Inside each actuator of a dish-pointing rig, a rod slides 30 mm either way from mid-stroke and carries 420 N between a nut and a ball stud. At mid-stroke, measured from a fixed key with a 2.9 mm round tip that reaches to 4.2 mm from the axis, the rod's seat in the nut is 44 mm behind and the stud's shoulder 44 mm ahead; the nut has an M10 × 1 thread, the stud an M7 × 0.5 thread 10 mm long with a 10 mm shank, and a turning M6 lead screw runs up inside the rod. The rod slides in a 10 mm bronze bush from 4 mm behind the key to 5 mm ahead, must not turn under 0.2 N m, and has to be held while the stud is tightened; four a year, greased, indoors.

The lead screw needs a bore and the bush fixes the outside, so the rod is a tube: 6.5 mm inside, 9.95 mm outside, 88 mm long. It is turned from bright 303 bar and drilled from both ends, and the running face is ground.

The bore just suits the core of the M7 × 0.5 thread at the front. At the rear an M10 × 1 thread takes the nut, ahead of a short 8.7 mm pilot.

A keyway 3 mm wide and 1 mm deep stops rotation. 0.2 N m puts about 45 N on the key, and 0.75 mm of wall remains under the groove, but only 0.5 mm in the last 0.5 mm of its front end, which overlaps the hole for the stud's thread. Its end centres lie at 12.5 and 76 mm, while the key moves between 14 and 74 mm, so it never hits an end.

Two flats, 9 mm across and 6 mm long, at the front take a spanner. Fully drawn in, they still stay 3 mm outside the bush.

CAD program (CadQuery, mm):

```python
"""Push rod; z = 0 on its rear end, which seats in the nut 44 mm behind the key at mid-stroke, and z runs toward the stud."""

import cadquery as cq

RUN = 0.05  # a sliding shaft under its bore
ROD_D = 10
ROD_L = 88
STUD_THREAD = 7
ROD_BORE = 6.5
ROD_PILOT = (8.7, 2)
ROD_TAP = 11
KEYWAY_W, KEYWAY_DEPTH, KEYWAY_Z = 3, 1, (12.5, 76)
ROD_FLATS, ROD_FLATS_L = 9, 6  # for a spanner; they stay outside the bush

rod, pilot = (ROD_D - RUN) / 2, ROD_PILOT[0] / 2
tube = (
    cq.Workplane("XZ")
    .polyline([
        (ROD_BORE / 2, 0),
        (pilot, 0),
        (pilot, ROD_PILOT[1]),
        (rod, ROD_PILOT[1] + 0.6),
        (rod, ROD_L - 0.3),
        (rod - 0.3, ROD_L),
        (ROD_BORE / 2, ROD_L),
    ])
    .close()
    .revolve(360, (0, 0, 0), (0, 1, 0))
    .faces(">Z")
    .workplane(origin=(0, 0, ROD_L))
    .hole(STUD_THREAD, ROD_TAP)
)

keyway = (
    cq.Workplane(cq.Plane(
        origin=(KEYWAY_DEPTH - ROD_D / 2, 0, sum(KEYWAY_Z) / 2),
        xDir=(0, 0, 1),
        normal=(-1, 0, 0),
    ))
    .slot2D(KEYWAY_Z[1] - KEYWAY_Z[0] + KEYWAY_W, KEYWAY_W)
    .extrude(2 * KEYWAY_DEPTH)
)

flats = (
    cq.Workplane("XY", origin=(0, 0, ROD_L - ROD_FLATS_L))
    .pushPoints([(0, (ROD_FLATS + ROD_D) / 2), (0, -(ROD_FLATS + ROD_D) / 2)])
    .rect(ROD_D, ROD_D)
    .extrude(2 * ROD_FLATS_L)
)

result = tube.cut(keyway).cut(flats)
```
